Link from shoulder to elbow of a 6 kg robot. Datum: shoulder axis; x ahead, z up the link, y left of the robot's mid-plane.
- Shoulder reducer: 140 mm output ending at y -121, six M12 on 108 mm; fixed 189 mm flange from y -65.
- Elbow reducer at z 614: 105 mm output ending at y -113, six M10 on 84 mm; 145 mm flange, which turns with the elbow, from y -70.
- Stop buffers, 30 mm: shoulder at radius 124, 237.5° from x toward z, y -65 to -87, travel 90° back, 155° forward; elbow at radius 101, 52.5°, y -84 to -106, travel 160° up, 85° down.
- Outer side: harness cover, M4 at x ±36, z 210, 315, 420; clips, M5 at x 11, z 215, 415; earth screw, M4 at x 16, z 290.
- Zeroing pins, 6 mm: shoulder at radius 112, 75° on the turret, with the link 20° back, so 55° on the link; elbow at radius 104, 10° on the elbow, with the elbow 60° down, so -50° on the link.
- The elbow's side cover sweeps out to y -127, 130 to 260 mm from its axis, but stops beside the link at both ends of travel. The elbow's rear cover passes the link, out to y -92, 90 to 270 mm from the axis.

Peak torque 1,076 N m at the shoulder, 412 at the elbow. Dust outside, grease behind both outputs. Yearly: 1,200.

The elbow's side cover stops about 40 mm beside the beam at the end of travel, but its rear cover passes the beam, out to y -92. The beam bows outward between the hubs; its inner face lies near y -150 in the middle, 58 mm clear of that cover. The elbow's stop lugs come closest: the cover passes their ends, at y -95, with only about 3 mm to spare, so they mustn't grow inward. Such a bowed, closed box suits a cored sand casting, and ductile iron gives stiffness and lugs that won't crack on the stops.

The middle section is about 80 by 106 mm with 6 mm walls. Even the full shoulder peak gives only 1,076,000 / 61,000 = 18 MPa there, so thin walls are enough, and a solid beam would only load the drive. The core is held through two 44 mm holes in the inner face, near the neutral axis.

Both reducer seats are registers 5 mm deep, cut in one set-up so that the axes stay parallel. Round each hub a skirt reaches back over the reducer's flange with 3.5 mm to spare, which keeps dust off the joint. Cast lugs meet the buffers just past the ends of travel. Each hub has a tapped M6 grease port in its middle, and the outer pad is faced for cover and clips.

The part in build123d (millimetres):

```python
"""Lower arm."""

import math
from bisect import bisect
from functools import cache
from itertools import accumulate
from typing import NamedTuple
from build123d import *

SHOULDER_OUT = 150
SHOULDER_UP = 450
LOWER_ARM = 614
DRAFT, DIE_DRAFT = 1.5, 2.5
LEAD = 0.5
CUT = Mode.SUBTRACT
METRIC = {3: (0.5, 3.4, 5.5, 2.5, 6), 4: (0.7, 4.5, 7, 3, 7.5), 5: (0.8, 5.5, 8.5, 4, 9.5), 6: (1, 6.6, 10, 5, 11), 8: (1.25, 9, 13, 6, 15),
          10: (1.5, 11, 16, 8, 18), 12: (1.75, 13.5, 18, 10, 20), 16: (2, 18, 24, 14, 32)}


def on_x(x=0, y=0, z=0, way=1):
    return Plane((x, y, z), (0, 1, 0), (way, 0, 0))


def on_y(y=0, x=0, z=0, way=1):
    return Plane((x, y, z), (1, 0, 0), (0, way, 0))


def on_z(z=0, x=0, y=0, way=1):
    return Plane((x, y, z), (1, 0, 0), (0, 0, way))


def polar(radius, angle):
    return radius * math.cos(math.radians(angle)), radius * math.sin(math.radians(angle))


def circle_of(count, across, start=0):
    return [polar(across / 2, start + 360 * k / count) for k in range(count)]


def oblong(u0, u1, v0, v1, radius=0):
    return [(u0, v0, radius), (u1, v0, radius), (u1, v1, radius), (u0, v1, radius)]


def square(half, radius=0):
    return oblong(-half, half, -half, half, radius)


def bends(points):
    """Each corner (u, v) or (u, v, radius) of an outline as its start, middle, end and centre."""
    out = []
    for before, corner, after in zip(points[-1:] + points[:-1], points, points[1:] + points[:1]):
        at, radius = Vector(*corner[:2]), sum(corner[2:])
        a, b = (Vector(*before[:2]) - at).normalized(), (Vector(*after[:2]) - at).normalized()
        if not radius:
            out.append((at, at, at, None))
            continue
        half, way = math.radians(a.get_angle(b)) / 2, (a + b).normalized()
        centre = at + way * (radius / math.sin(half))
        out.append((at + a * (radius / math.tan(half)), centre - way * radius, at + b * (radius / math.tan(half)), centre))
    return out


def sketch(points, plane=Plane.XY):
    """A closed outline of lines and corner radii."""
    turns, edges = bends(points), []
    for (start, middle, end, centre), following in zip(turns, turns[1:] + turns[:1]):
        if centre is not None:
            edges.append(Edge.make_three_point_arc(start, middle, end))
        if (following[0] - end).length > 1e-6:
            edges.append(Edge.make_line(end, following[0]))
    face = Face(Wire(edges))
    return plane * (face if face.normal_at().Z > 0 else -face)


def chamfered(steps):
    """A half section of corners (diameter, height) or (diameter, height, chamfer), with the chamfers worked in."""
    out = []
    for before, corner, after in zip(steps[-1:] + steps[:-1], steps, steps[1:] + steps[:1]):
        for other in (before, after) if corner[2:] else (corner,):
            share = corner[2] / math.hypot((other[0] - corner[0]) / 2, other[1] - corner[1]) if corner[2:] else 0
            out.append((corner[0] + (other[0] - corner[0]) * share, corner[1] + (other[1] - corner[1]) * share))
    return out


def turned(steps, plane=Plane.XY, mode=Mode.ADD, radii=False):
    """Revolves a half section about the plane's normal. A corner's third number is a chamfer, or with radii a radius."""
    points = [(d / 2, *rest) for d, *rest in (steps if radii else chamfered(steps))]
    revolve(sketch(points, Plane(plane.origin, plane.x_dir, -plane.y_dir)), Axis(plane.origin, plane.z_dir), mode=mode)


def prism(points, plane, start, end, mode=Mode.ADD, taper=0):
    extrude(sketch(points, plane.offset(start)), end - start, taper=taper, mode=mode)


def drafted(points, plane, back, ahead, mode=Mode.ADD):
    """An outline on the parting plane, drawn out to both sides with draft."""
    for amount in (back, ahead):
        extrude(sketch(points, plane), amount, taper=DRAFT, mode=mode)


def seat(*steps):
    """The half section of a stepped bore below its face, from (diameter, depth) pairs, with a lead-in."""
    points = [(0, 0), (steps[0][0] + 2 * LEAD, 0), (steps[0][0], -LEAD)]
    for (d, depth), inner in zip(steps, [*steps[1:], (0,)]):
        points += [(d, -depth), (inner[0], -depth)]
    return points


class Holes(NamedTuple):
    """Plain holes that go down from a plane."""
    plane: Plane
    spots: list
    d: float
    depth: float
    through: bool = False
    point: float = 140


class Bolts(NamedTuple):
    """A screwed joint. The plane is the tapped face and looks toward the heads, which bear grip above it, sunk by sink; wall: tapped through so much;
    spare: the pitches by which a blind hole is tapped past its screw."""
    plane: Plane
    spots: list
    size: int
    length: float
    grip: float
    sink: float = 0
    wall: float = 0
    spare: float = 2

    @property
    def pitch(self):
        return METRIC[self.size][0]

    @property
    def thread(self):
        return self.wall or self.length - self.grip + self.spare * self.pitch

    @property
    def drilled(self):
        return self.thread + self.spare * self.pitch

    def on(self, frame):
        return self._replace(plane=Plane(Location(frame) * self.plane.location))

    def places(self, frame=Location()):
        return [frame * self.plane.location * Pos(u, v, self.grip) for u, v in self.spots]

    def threads(self):
        point = lambda *p: [round(c, 3) for c in self.plane.from_local_coords(p)]
        return [{"male": False, "d": self.size, "pitch": self.pitch, "from": point(u, v, 0), "to": point(u, v, -self.thread)} for u, v in self.spots]


def pattern(steps, plane, spots, mode=CUT):
    """One revolved feature at each spot of a plane."""
    with BuildPart(mode=Mode.PRIVATE) as feature:
        turned(steps)
    add([plane.location * Pos(u, v) * feature.part for u, v in spots], mode=mode)


def point_of(d, angle=140):
    return d / 2 / math.tan(math.radians(angle / 2))


def drill(*sets):
    for h in sets:
        pattern([(0, 0), (h.d, 0), (h.d, -h.depth), (0, -h.depth - (0 if h.through else point_of(h.d, h.point)))], h.plane, h.spots)


def tap(*sets):
    for b in sets:
        core = b.size - b.pitch
        floor = [(0, -b.wall)] if b.wall else [(core, -b.thread), (core, -b.drilled), (0, -b.drilled - point_of(core))]
        pattern([(0, 0), (b.size, 0), (b.size, -b.thread), *floor], b.plane, b.spots)


def clear(*sets):
    for b in sets:
        hole, bore = METRIC[b.size][1], METRIC[b.size][4]
        top = [(bore, b.grip), (bore, b.grip + b.sink)] if b.sink else []
        pattern([(0, 0), (hole, 0), (hole, b.grip), *top, (0, b.grip + b.sink)], b.plane, b.spots)


def section(x, y0, y1, z0, z1, n, slope):
    y, half, edges = (y0 + y1) / 2, (y1 - y0) / 2, []
    for high in (z1, z0):
        lean = min(slope * abs(high), 0.6 * half)
        turns = [k * math.pi / 400 for k in range(401)]
        rise = [abs(math.sin(t)) ** (2 / n) if 0 < k < 400 else 0 for k, t in enumerate(turns)]
        fine = [Vector(x, y + (half - lean * r) * math.copysign(abs(math.cos(t)) ** (2 / n), math.cos(t)), high * r) for t, r in zip(turns, rise)]
        run = [0, *accumulate((b - a).length for a, b in zip(fine, fine[1:]))]
        spots = [(bisect(run, s := run[-1] * k / 12) - 1, s) for k in range(1, 12)]
        points = [fine[0], *(fine[i] + (fine[i + 1] - fine[i]) * ((s - run[i]) / (run[i + 1] - run[i])) for i, s in spots), fine[-1]]
        ways = [Vector(0, -lean, way * high).normalized() * (run[-1] / 12) for way in (1, -1)]
        edges.append(Edge.make_spline(points, ways, parameters=list(range(13)), scale=False))
    return Wire(edges)


def even(rows, count=16):
    """Rows at even steps, on curves that pass through the given ones and never overshoot them."""
    steps = [math.hypot(b[0] - a[0], max(abs(v - u) for u, v in zip(a[1:5], b[1:5]))) for a, b in zip(rows, rows[1:])]
    rates = [[(v - u) / h for u, v in zip(a, b)] for a, b, h in zip(rows, rows[1:], steps)]
    slopes = [rates[0], *([2 * p * q / (p + q) if p * q > 0 else 0 for p, q in zip(a, b)] for a, b in zip(rates, rates[1:])), rates[-1]]
    out = []
    for i in range(count):
        s, k = i * sum(steps) / (count - 1), 0
        while k < len(steps) - 1 and s > steps[k]:
            s, k = s - steps[k], k + 1
        t, h = s / steps[k], steps[k]
        out.append([(1 + 2 * t) * (1 - t) ** 2 * a + t * (1 - t) ** 2 * h * p + t * t * (3 - 2 * t) * b + t * t * (t - 1) * h * q
                    for a, b, p, q in zip(rows[k], rows[k + 1], slopes[k], slopes[k + 1])])
    return out


def flowing(rows, plane, wall=0, mode=Mode.ADD):
    """Lofts the rows along the plane's X; with wall, the room inside them."""
    if wall:
        near = [(rows[max(k - 1, 0)], rows[min(k + 1, len(rows) - 1)]) for k in range(len(rows))]
        rows = [(r[0], *(r[i] + wall * math.hypot(1, (b[i] - a[i]) / (b[0] - a[0])) * (1 if i % 2 else -1) for i in range(1, 5)), r[5]) for r, (a, b) in zip(rows, near)]
    add(Solid.make_loft([plane * section(*r, math.tan(math.radians(2 * DRAFT))) for r in even(rows)]), mode=mode)


class Cycloid(NamedTuple):
    """A two-stage cycloidal reducer. Its flange bears on z = 0, and its carrier looks toward +z."""
    flange: float
    thick: float
    pilot: float
    back: float
    nose: float
    carrier: float
    out: float
    bore: float
    case_bolts: Bolts
    carrier_bolts: Bolts

    @property
    def seat(self):
        return self.back + 2


CARRIER_PILOT = 5
STOCK = 3
SWIVEL_GEAR = Cycloid(190, 24, 160, 20, 44, 135, 56, 36, Bolts(on_z(), circle_of(16, 175, 11.25), 8, 40, 24), Bolts(on_z(56), circle_of(6, 108), 12, 35, 18, 4))
SHOULDER_GEAR = SWIVEL_GEAR._replace(flange=189, back=18, carrier=140)  # ordered with the swivel's six M12, which hold 2,600 N m by friction
ELBOW_GEAR = Cycloid(145, 20, 124, 22, 36, 105, 43, 30, Bolts(on_z(), circle_of(16, 135, 11.25), 6, 35, 20), Bolts(on_z(43), circle_of(6, 84), 10, 30, 16, 4))
SHOULDER_FACE = -65
ELBOW_FACE = -70
J2_SEAT = on_y(SHOULDER_FACE, SHOULDER_OUT, SHOULDER_UP, -1)
J3_SEAT = on_y(ELBOW_FACE, way=-1)
J2_HUB = on_y(SHOULDER_FACE, way=-1)
J3_HUB = on_y(ELBOW_FACE, 0, LOWER_ARM, -1)


def inlet(gear):
    """The grease port in the hub on the carrier."""
    return Bolts(on_z(gear.out + gear.carrier_bolts.grip + 2), [(0, 0)], 6, 6, 0, wall=gear.carrier_bolts.grip + 2)


ZERO_PIN = 6
ZERO_AT = {"J1": -65, "J2": -20, "J3": 60}
STOP_PIN = 20
STOP_SUNK = 28
J2_ZERO = (Holes(J2_SEAT, [polar(112, 75)], ZERO_PIN, 28, True), Holes(on_y(-69), [polar(112, -75 - ZERO_AT["J2"])], ZERO_PIN, 14))
ALONG = Plane((0, 0, 0), (0, 0, 1), (-1, 0, 0))
BEAM = [(-30, -135, -110, -66, 66, 3), (20, -162, -100, -84, 84, 3), (80, -196, -104, -76, 76, 3.5), (140, -220, -130, -62, 62, 4), (220, -229, -148, -56, 56, 4),
        (320, -230, -150, -53, 53, 4), (420, -228, -148, -51, 51, 4), (490, -210, -128, -54, 54, 4), (545, -180, -106, -60, 60, 3.5),
        (600, -150, -100, -66, 66, 3), (645, -125, -104, -48, 48, 3)]
BEAM_WALL, SKIRT_GAP, SKIRT_WALL, ARM_PAD = 6, 3, 6, -233
SKIRTS = ((J2_HUB, SHOULDER_GEAR, 208), (J3_HUB, ELBOW_GEAR, 164))
CORE_HOLES, CORE_HOLE = (210, 390), 44
ARM_LUG = oblong(-150, -126, 162, 180, 4)
ARM_SMALL_LUG, FRONT_PAD, FRONT_PAD_FACE = oblong(-166, -146, 330, 350, 4), oblong(-215, -161, 296, 352, 14), 56
COVER_SPAN = (195, 435)
COVER_HALF = 42
COVER_SHEET = 1.5
ARM_FACE = on_y(ARM_PAD, way=-1)
ARM_COVER_BOLTS = Bolts(ARM_FACE, [(x, z) for x in (-36, 36) for z in (210, 315, 420)], 4, 8, COVER_SHEET)
ARM_EARTH = Bolts(ARM_FACE, [(16, 290)], 4, 6, 0.8, wall=11)
STOP_FACE = 43  # the shoulder's lugs meet the buffer with a radial face at this angle
ELBOW_LUG = oblong(-107, -93, LOWER_ARM - 100, LOWER_ARM - 70, 4)  # section of the elbow's stop lugs; the buffer meets their upper face
J3_STOP = Holes(J3_SEAT.offset(14), [polar(101, 52.5)], STOP_PIN, STOP_SUNK)
J3_ZERO = (Holes(J3_STOP.plane, [polar(104, 10)], ZERO_PIN, 12), Holes(on_y(-93, 0, LOWER_ARM), [polar(104, ZERO_AT["J3"] - 10)], ZERO_PIN, 14, True))


class Clip(NamedTuple):
    """A lined cable clip: its screw stands on the plane's origin, and the bundle runs along the plane's X."""
    plane: Plane
    bore: float
    wall: float = 0

    @property
    def bolt(self):
        return Bolts(self.plane, [(0, 0)], 5, 8, 2, wall=self.wall)

    @property
    def eye(self):
        return self.plane.location * Pos(0, self.bore / 2 + 8, self.bore / 2 + 2)


BRANCH = 17
ARM_CLIPS = [Clip(Plane((11, ARM_PAD, z), (0, 0, 1), (0, -1, 0)), BRANCH, 11) for z in (215, 415)]


def ridge(at, normal, pull=(0, 1, 0), reach=400, slope=DRAFT):
    """Trims what lies beyond a face that runs along the pull, so that it falls away to both sides of the parting."""
    fall = reach * math.tan(math.radians(slope))
    prism([(-reach, -fall), (0, 0), (reach, -fall), (reach, 60), (-reach, 60)], Plane(at, pull, Vector(pull).cross(Vector(normal))), -reach, reach, CUT)


def face_off(plane, outline, high=15):
    prism(outline, plane, 0, high, CUT)


@cache
def arm_skin():
    with BuildPart() as skin:
        flowing(BEAM, ALONG)
        for plane, gear, skirt in SKIRTS:
            with BuildPart():
                out = gear.out + gear.carrier_bolts.grip + 2
                turned([(0, -6), (skirt, -6), (skirt, gear.out - 14, 14), (skirt - 28, out, 10), (0, out + 8)], plane, radii=True)
                ridge(plane.offset(-STOCK).origin, (0, 1, 0), (1, 0, 0), 120)
        drafted(oblong(ARM_PAD - 4, -205, COVER_SPAN[0] - 6, COVER_SPAN[1] + 6, 4), on_x(), -COVER_HALF - 1, COVER_HALF + 1)
        with BuildPart():  # stop lugs of the shoulder
            drafted(oblong(-98, -69, 68, 104, 4), on_x(), -98, 98)
            for way in (1, -1):
                prism([(0, 0), (way * 150, 0), polar(150, 90 - way * (90 - STOP_FACE))], J2_HUB, 0, 40, CUT)
        drafted(ELBOW_LUG, on_x(), -92, 92)
        drafted(ARM_LUG, on_x(), -23, 23)
        prism(ARM_SMALL_LUG, on_x(), 0, -42, taper=DRAFT)
        prism(FRONT_PAD, on_x(), FRONT_PAD_FACE - 18, FRONT_PAD_FACE, taper=2 * DIE_DRAFT)
    return skin.part


@cache
def arm_prints():
    """Cores of the skirts and of the dishes round the carrier bolts, and the two prints of the beam's core."""
    cores = []
    for plane, gear, skirt in SKIRTS:
        inside, floor, dish = skirt - 2 * SKIRT_WALL, gear.out - CARRIER_PILOT, gear.out + gear.carrier_bolts.grip + 2
        for steps in ([(0, -50), (inside, -36), (inside, gear.out - 15, 8), (inside - 16, floor, 3), (0, floor)],
                      [(0, dish), (gear.carrier + 2, dish, 3), (gear.carrier + 8, dish + 90), (0, dish + 100)]):
            with BuildPart() as core:
                turned(steps, plane, radii=True)
            cores.append(core.part)
    for z in CORE_HOLES:
        with BuildPart() as core:
            turned([(0, -175), (CORE_HOLE, -175), (CORE_HOLE, -95), (0, -90)], on_y(0, 0, z))
        cores.append(core.part)
    return cores


@cache
def arm_room():
    with BuildPart() as room:
        flowing(BEAM[2:-2], ALONG, BEAM_WALL)
        for plane, gear, skirt in SKIRTS:
            turned([(0, 0), (skirt + 6, 0), (skirt + 6, gear.out - 8), (skirt - 34, gear.out + 8), (0, gear.out + 8)], plane, CUT)
        add(arm_prints()[4:])
    return room.part


with BuildPart() as arm:
    add(arm_skin())
    add([arm_room(), *arm_prints()[:4]], mode=CUT)
    face_off(ARM_FACE, oblong(-60, 60, 150, 480))
    for plane, gear, skirt in SKIRTS:
        face_off(-plane.offset(SKIRT_GAP), square(120))
        turned(seat((gear.carrier, CARRIER_PILOT)), -plane.offset(gear.out - CARRIER_PILOT), CUT)
        clear(gear.carrier_bolts.on(plane))
        tap(inlet(gear).on(plane))
    tap(ARM_COVER_BOLTS, ARM_EARTH, *(clip.bolt for clip in ARM_CLIPS))
    drill(J2_ZERO[1], J3_ZERO[1])

result = arm.part
```
